A wind turbine's head turns endlessly on its mast, and three phases must cross that joint. Each goes through one ring of this design, which stands still while a brush circles it.

From the yaw axis: the copper-graphite brush, 16 mm along the axis and 10 mm across, runs at a radius of 46 mm. The ring sits in a cast resin body of 45 mm radius, at 38 mm pitch from the next ring. It connects to its own 5 mm brass stud, parallel to the axis at 32 mm radius. Three more studs, for earth and the other phases, pass through the ring at the same radius, at 90° steps, and need 5.5 mm of clearance. A steel shaft of 23 mm radius stands in the middle.

The current is 7.2 A, or about 90 A if shorted. The head yaws at up to 2.8 rad/s. Damp air, 20 years, 900 rings a year.

A brush rubs on this ring for 20 years, so it must conduct, resist wear and not rust. Phosphor bronze does all three.

The ring is 92 mm outside, so it stands 1 mm proud of the resin and the brush never touches the body. Its 20 mm width leaves 2 mm beside the brush at each edge. The bore is 80 mm: a passing stud reaches out to 34.5 mm radius, which leaves exactly the 5.5 mm asked for. The remaining wall is 6 mm, a section of 120 mm², so even 90 A is under 1 A/mm².

One lug, 10 mm wide, reaches inward to the ring's own stud, with a 5.1 mm hole for a soldered joint. Its tip stays 4 mm from the shaft, filled with resin. Cast in, the lug also keeps the ring from turning with the brush.

The ring is turned from hollow bar, then milled inside round the lug. The 5.5 mm radii at the lug's root let a round cutter do that.

The model, in CadQuery:

```python
"""Slip ring."""

import cadquery as cq

RING_W = 20
RING_D = 92
RING_BORE = 80
RING_STUD_R = 32
RING_STUD_D = 5

ring = (
    cq.Workplane("XY", origin=(0, 0, -RING_W / 2))
    .circle(RING_D / 2)
    .circle(RING_BORE / 2)
    .extrude(RING_W)
)

# the lug reaches in to this ring's own stud
lug = (
    cq.Workplane("XY", origin=(0, 0, -RING_W / 2))
    .moveTo(RING_STUD_R, -RING_STUD_D)
    .lineTo(RING_BORE / 2 + 2, -RING_STUD_D)
    .lineTo(RING_BORE / 2 + 2, RING_STUD_D)
    .lineTo(RING_STUD_R, RING_STUD_D)
    .threePointArc((RING_STUD_R - RING_STUD_D, 0), (RING_STUD_R, -RING_STUD_D))
    .close()
    .extrude(RING_W)
)

stud_hole = (
    cq.Workplane("XY", origin=(RING_STUD_R, 0, -RING_W / 2))
    .circle(RING_STUD_D / 2 + 0.05)
    .extrude(RING_W)
)

result = (
    ring.union(lug)
    .edges("|Z")
    .filter(
        lambda e: abs(abs(e.Center().y) - RING_STUD_D) < 0.01
        and e.Center().x > RING_STUD_R + 1
    )
    .fillet(5.5)
    .cut(stud_hole)
)
```
